This is the main member of a demolition robot's forearm. Positions are in mm along it from the elbow's axis. Side plates are welded to it from the elbow to 382. Two cross bosses, 50 in diameter and 84 long, pass through its centreline at 875 and 975; forks 90 apart swing outside them. The worst load is 7.8 kN across the member at 975. Two hoses enter from below on 20 mm stems at 325 and 361, 17 right and 5 left of the centreline, run back inside and leave upward at 62 through a 40 x 56 slot in a plate on top. Cables run inside too and leave on the left by an M12 gland at 560 and an M20 gland at 790. The left side also takes a tilt sensor (M5 at 660 and 720), a conduit clip's M5 screw at 610 and an M6 earth screw 25 below the last gland. A hose clamp needs M6 below at 180, 6 right of the centreline. Wet grit and hammering; 50 a year.

Hoses and cables have to run inside, and the load bends the member, so a closed square tube suits both. An 80 x 80 x 4 mm tube in S355 has a section modulus of about 29 cm3. Where the side plates end, 7.8 kN x 0.593 m = 4.6 kN m gives about 160 MPa.

At 80 mm wide it leaves the bosses 2 mm proud on each side, so they can be faced after welding. Their holes are 50.4 mm and bevelled at 45 degrees down to a 1 mm land, so that the weld fills the wall. The tube is sawn from 12 to 1,008 mm, 8 mm past the last boss.

A 64 mm hole in the top wall clears the whole hose slot. The stems get 20.5 mm holes. The gland threads sit on the side wall's centreline, where bending stress is lowest.

CAD program (OpenSCAD, mm):

```openscad
// Forearm beam. x runs along it from the elbow's axis, y to the left and z up; z = 0 is the tube's centreline, 190 above that axis.

$fn = 96;
eps = 0.01;

ROCKER_PIVOT = 875;
WRIST = 975;
CLEAR_5 = 5.5;
WELD_PLAY = 0.4;
BEVEL_LAND = 1;  // where a boss passes a tube's wall, the hole is bevelled at 45 degrees down to this, and the weld fills it
SIDES = [-1, 1];

TILT_SENSOR = [44, 36, 22];

BOSS_D = 50;

ARM_W = 80;
ARM_WALL = 4;
ARM_CORNER = 6;
ARM_FROM = 12;
ARM_TO = 1008;
HOSE_HOLE_X = 62;
HOSE_EXIT_D = 64;

// on the beam's bottom wall, (x, y)
ARM_CLAMP = [180, -6];
ARM_PORTS = [[325, -17], [361, 5]];
STEM_HOLE = 20.5;

// on the beam's left wall, (x, z)
CONDUIT_SCREW = [610, 0];
ARM_SENSOR = [690, 0];
SENSOR_GLAND = [560, 0];
CORD_GLAND = [790, 0];
ARM_EARTH = CORD_GLAND + [0, -25];

// Where the screws of a cased unit stand: on ears at both ends.
function ear_screws(size, at = [0, 0]) =
    [for (side = SIDES) at + [side * (size[0] / 2 + 8), 0]];

module rounded_square(width, corner) {
    offset(r = corner) square(width - 2 * corner, center = true);
}

module box_section(width, wall, corner) {
    difference() {
        rounded_square(width, corner);
        rounded_square(width - 2 * wall, corner - wall);
    }
}

// A boss's hole through both walls of a square tube, along z.
module bevelled_hole(width, wall) {
    r = (BOSS_D + WELD_PLAY) / 2;
    face = width / 2;
    bevel = wall - BEVEL_LAND;
    rotate_extrude()
        polygon([
            [0, -face - eps],
            [r + bevel, -face - eps],
            [r + bevel, -face],
            [r, -face + bevel],
            [r, face - bevel],
            [r + bevel, face],
            [r + bevel, face + eps],
            [0, face + eps]
        ]);
}

module bottom_hole(at, d) {
    translate([at[0], at[1], -ARM_W / 2 - eps])
        cylinder(d = d, h = ARM_WALL + 1 + eps);
}

module left_hole(at, d) {
    translate([at[0], ARM_W / 2 + eps, at[1]])
        rotate([90, 0, 0])
            cylinder(d = d, h = ARM_WALL + 1 + eps);
}

difference() {
    translate([ARM_FROM, 0, 0])
        rotate([90, 0, 90])
            linear_extrude(ARM_TO - ARM_FROM)
                box_section(ARM_W, ARM_WALL, ARM_CORNER);

    for (x = [ROCKER_PIVOT, WRIST])
        translate([x, 0, 0])
            rotate([90, 0, 0])
                bevelled_hole(ARM_W, ARM_WALL);

    for (at = ARM_PORTS)
        bottom_hole(at, STEM_HOLE);

    left_hole(CONDUIT_SCREW, CLEAR_5);

    // the hose's hole, in the top wall only
    translate([HOSE_HOLE_X, 0, 0])
        cylinder(d = HOSE_EXIT_D, h = ARM_W);

    // threads
    for (at = ear_screws(TILT_SENSOR, ARM_SENSOR))
        left_hole(at, 5);
    bottom_hole(ARM_CLAMP, 6);
    left_hole(ARM_EARTH, 6);
    left_hole(SENSOR_GLAND, 12);
    left_hole(CORD_GLAND, 20);
}
```
